- A patient's fingertip carries a pot magnet, 13 mm across and 4.5 mm thick, with a rated holding force of 60 N. This part is what the magnet sticks to, on a powered slide.
- The magnet must hold while the slide pulls with 50 N, and come off by hand.
- The part hinges between the two cheeks of a fork, 16.3 mm apart, on two 2 mm pins. These reach inward to 6.85 mm from the middle.
- It turns all round with the finger; the fork's throat is 10 mm deep from the hinge.
- Nothing may stand above the magnet's outer face, where the finger lies.
- Wiped with disinfectant many times a day.
- Quantity: 480 a year.

It has to be magnetic and stainless at once, which points to a ferritic grade: 430, turned from bar.

The shape is a shallow cup of 16 mm diameter, 0.15 mm clear of each cheek. A 13.2 mm pocket, 2 mm deep, keeps the magnet from sliding off sideways; below it lies a 2 mm floor. The pins end 0.25 mm outside the pocket.

The hinge is level with the rim, close to the fingertip. Two ears, 4.4 mm wide, carry its 2.1 mm holes and rise 2.2 mm above the rim. The magnet rises 2.5 mm, so it stays the highest. The rest of the wall is milled away down to the rim. A fingertip wider than the magnet can press on the ears, which lie only 0.3 mm lower, and sharp edges would hurt it there. So all outer edges but the holes', which the cheeks cover, are broken by 0.3 mm, and the ears' tops all round.

The corner furthest from the hinge is at √(8² + 3.7²) = 8.8 mm, so the cup turns freely in the 10 mm throat. I expect the magnet to lift off at about 55 N, which is to be tested.

CAD program (CadQuery, mm):

```python
"""Magnet seat. Its origin is on its hinge, level with its rim. It turns all round with the fingertip, and its ears stay under the magnet's top. The magnet lifts off at about 55 N."""

import math
import cadquery as cq

SEAT_D = 16
MAGNET = (13, 4.5)
SEAT_FLOOR, SEAT_POCKET, SEAT_EAR, SEAT_EYE, SEAT_BREAK = 2, 2, 2.2, 2.1, 0.3


def turned(profile):
    """Revolves a profile of (radius, height) about the Z axis."""
    return cq.Workplane("XZ").polyline(profile).close().revolve(360, (0, 0, 0), (0, 1, 0))


r, pocket, low, c = SEAT_D / 2, MAGNET[0] / 2 + 0.1, -SEAT_POCKET - SEAT_FLOOR, SEAT_BREAK
y = math.sqrt(r ** 2 - SEAT_EAR ** 2) - c  # where the break of an ear's upright edges begins

# Both ears begin as one bar, whose pointed ends break their upright edges
ears = (
    cq.Workplane("XY", origin=(0, 0, -SEAT_POCKET))
    .polyline([(-SEAT_EAR, -y), (0, -y - SEAT_EAR), (SEAT_EAR, -y), (SEAT_EAR, y), (0, y + SEAT_EAR), (-SEAT_EAR, y)])
    .close()
    .extrude(SEAT_EAR + SEAT_POCKET)
    .faces(">Z")
    .edges()
    .chamfer(c)
)
base = turned([(0, low), (r + 1, low), (r + 1, -c - 1), (r - c, 0), (0, 0)])  # its slope breaks the rim's edge
envelope = turned([(0, low), (r - c, low), (r, low + c), (r, SEAT_EAR - c), (r - c, SEAT_EAR), (pocket + c, SEAT_EAR), (pocket, SEAT_EAR - c), (pocket, -SEAT_POCKET), (0, -SEAT_POCKET)])
eye = cq.Workplane("XZ").circle(SEAT_EYE / 2).extrude(SEAT_D, both=True)

result = ears.union(base).intersect(envelope).cut(eye)
```
